A toothed belt links two hand-turned screws above a flat steel deck, and a bought idler must press on the belt's back from below. Design the bracket that holds this idler. The idler turns on an M5 screw, and the belt runs 10 mm from its mounting face. Its axis lies 37.7 mm above the deck when it just touches the belt, and must adjust from 3 mm below that to 12 mm above. The belt pushes it down with up to 50 N. To one side, 23 mm from the idler's axis, stands a bearing block. The machine works indoors; 40 brackets are needed a year.

Fifty newtons and one adjustment need no more than an angle: 3 mm DC01, laser cut, bent once and powder coated. It is 36 mm wide, which leaves 5 mm to the bearing block.

The upright is 62 mm high. Its slot, 5.5 x 20.5 mm, lets an M5 screw move 15 mm, from 3 mm below the touching height to 12 mm above. Loosening one nut sets the belt.

The foot turns away from the idler, so the belt side stays clear and both deck screws can be reached from above. They are M5, 18 mm apart and 22 mm from the mounting face.

The belt pulls 11.5 mm beside the middle of the sheet, so the moment is 575 N mm. Across the slot, 30.5 mm of sheet remains, and the stress is about 13 MPa.

The model, in build123d:

```python
"""Tensioner. Holds an idler against the back of the link belt; the idler's side lies on x = 0."""

from build123d import *

BRACKET = 3
CLEAR = {3: 3.4, 4: 4.5, 5: 5.5, 6: 6.6, 8: 9, 10: 11}  # ISO 273 medium
WAYS = {"+X": (1, 0, 0), "-X": (-1, 0, 0), "+Y": (0, 1, 0), "-Y": (0, -1, 0), "+Z": (0, 0, 1), "-Z": (0, 0, -1)}
CUT = Mode.SUBTRACT


def both(half, about=0):
    """Two places, one to each side of a middle."""
    return about - half, about + half


def grid(xs, ys, zs):
    """Every spot that the given coordinates make."""
    xs, ys, zs = (v if isinstance(v, (list, tuple)) else [v] for v in (xs, ys, zs))
    return [(x, y, z) for x in xs for y in ys for z in zs]


def frame(origin, x, z):
    """A place whose own x and z point the named ways."""
    return Location(Plane(origin, x_dir=WAYS[x], z_dir=WAYS[z]))


def facing(spot, way):
    """A place on a face that looks the named way."""
    return frame(spot, "+Y" if way[1] == "X" else "+X", way)


DECK_Z = 785
BELT_Z = 900
TENSIONER_BOLTS = grid(22, both(9), 0)
IDLER_D = 20
PULLEY_Z = -55
TOOTHED_D = 22.2
TOOTHED_BACK = 1.2
TENSIONER_Z, TENSIONER_TRAVEL = PULLEY_Z - (TOOTHED_D + IDLER_D) / 2 - TOOTHED_BACK, (-3, 12)


def bore(way, spots, d, depth):
    with Locations(*[facing(spot, way) for spot in spots]):
        Cylinder(d / 2, depth, align=(Align.CENTER, Align.CENTER, Align.MAX), mode=CUT)


def outline(plane, corners):
    """A closed sketch; a corner (u, v, radius) is rounded."""
    with BuildSketch(plane) as sketch:
        with BuildLine():
            Polyline(*[corner[:2] for corner in corners], close=True)
        make_face()
        for u, v, radius in (corner for corner in corners if len(corner) == 3):
            fillet(sketch.vertices().sort_by_distance((u, v, 0))[0], radius)
    return sketch.sketch


def rounded(plane, spots, width, height, radius):
    """Rectangles with round corners, or slots where the radius is half the narrow side."""
    with BuildSketch(plane) as sketch:
        with Locations(*spots):
            if 2 * radius < min(width, height):
                RectangleRounded(width, height, radius)
            else:
                SlotOverall(max(width, height), min(width, height), rotation=90 * (height > width))
    return sketch.sketch


def bent_section(plane, path, t):
    """Sheet that lies to the left of a path. A corner (u, v, radius) has that inside radius, the others one thickness."""
    spots = [Vector(*corner[:2]) for corner in path]
    runs = [(b - a).normalized() for a, b in zip(spots, spots[1:])]
    near, far = [], []
    for k, (spot, corner) in enumerate(zip(spots, path)):
        before, after = runs[max(k - 1, 0)], runs[min(k, len(runs) - 1)]
        across = spot + Vector(0, 0, 1).cross(before + after) * (t / (1 + before.dot(after)))
        r, turn = corner[2] if len(corner) == 3 else t, before.cross(after).Z
        radii = [[], []] if abs(turn) < 1e-9 else [[r + t], [r]] if turn > 0 else [[r], [r + t]]
        near.append((spot.X, spot.Y, *radii[0]))
        far.append((across.X, across.Y, *radii[1]))
    return outline(plane, near + far[::-1])


z, (down, up) = BELT_Z + TENSIONER_Z - DECK_Z, TENSIONER_TRAVEL
with BuildPart() as bracket:
    extrude(bent_section(Plane.XZ, [(0, 62), (0, 0), (32, 0)], BRACKET), 18, both=True)
    extrude(rounded(Plane.YZ, [(0, z + (up + down) / 2)], CLEAR[5], CLEAR[5] + up - down, CLEAR[5] / 2), BRACKET, mode=CUT)
    bore("-Z", TENSIONER_BOLTS, CLEAR[5], BRACKET)

result = bracket.part
```
